A servo reads its output angle from a potentiometer in line with the output shaft. Your part joins the two, and any play in it shows up as position error.

Heights count from the potentiometer shaft's tip, downward. The shaft is 2.5 mm across with two flats, 1.5 mm apart, over the last 2.5 mm. The output has a blind pocket over it, 4.45 × 3.5 mm with 0.3 mm corners. The pocket's roof is 0.1 mm above the tip and its mouth 1.9 mm below. Its long side runs along the shaft's flats. A fixed spigot ends 2.3 mm below the tip and mustn't be touched.

The two axes can be 0.15 mm apart in any direction. Torque is only the potentiometer's friction, over 180°, in light grease. Yearly need: 50,000.

No play in turning, yet freedom sideways: that calls for a small cross-slide. The block grips the shaft across its flats and is gripped by the pocket lengthwise, and each joint can slide the other way.

The slot is 1.45 mm wide on the 1.5 mm blade, and the block is 4.5 mm long in the 4.45 mm pocket, so both fits are 0.05 mm tight. For sliding, the slot is 2.9 mm long round the 2.5 mm shaft and the block is 3.1 mm wide in 3.5 mm. Both leave 0.2 mm a side before assembly. But the blade spreads the slot by 0.05 mm and the pocket shortens the block by as much, which takes up to 0.025 mm a side off these gaps. At least 0.175 mm is left, where the axes need 0.15 mm. Gaps of just 0.15 mm a side could shrink to 0.125 mm, which is too little.

Acetal is springy enough to keep that grip and slides well on steel. The walls are about 0.8 mm all round. It is injection moulded with a straight-through slot, so the tool needs no slide.

At 2.2 mm high it fills the pocket and stays 0.2 mm off the spigot. Chamfers of 0.3 mm lead the block into the pocket and the blade into the slot.

The model, in CadQuery:

```python
"""Potentiometer coupler.

z = 0 is its lower face, 2.1 mm below the shaft's tip, and z runs up into the pocket; x lies along the shaft's flats.
COUPLER_Z and COUPLER_TOP are heights in the servo: only their difference counts here.
"""

import cadquery as cq

LEAD_IN, INSIDE_R = 0.3, 0.3
BREAK = 0.1
COUPLER_L, COUPLER_W, COUPLER_Z, COUPLER_TOP, BLADE_T, GRIP, SLIDE = 4.5, 3.1, 30, 32.2, 1.5, 0.05, 0.2  # SLIDE is a side, and the grip takes up to 0.025 of it
POT_SHAFT_D = 2.5

pocket = (
    cq.Workplane("XY")
    .rect(POT_SHAFT_D + 2 * SLIDE, BLADE_T - GRIP)
    .extrude(COUPLER_TOP - COUPLER_Z)
    .edges("|Z")
    .fillet(INSIDE_R)
)

coupler = (
    cq.Workplane("XY")
    .rect(COUPLER_L, COUPLER_W)
    .extrude(COUPLER_TOP - COUPLER_Z)
    .edges("|Z")
    .fillet(INSIDE_R + BREAK)
    .faces(">Z")
    .edges()
    .chamfer(LEAD_IN)
    .cut(pocket)
    .faces("<Z")
    .wires(cq.selectors.LengthNthSelector(0))
    .edges()
    .chamfer(LEAD_IN)
)

result = coupler
```
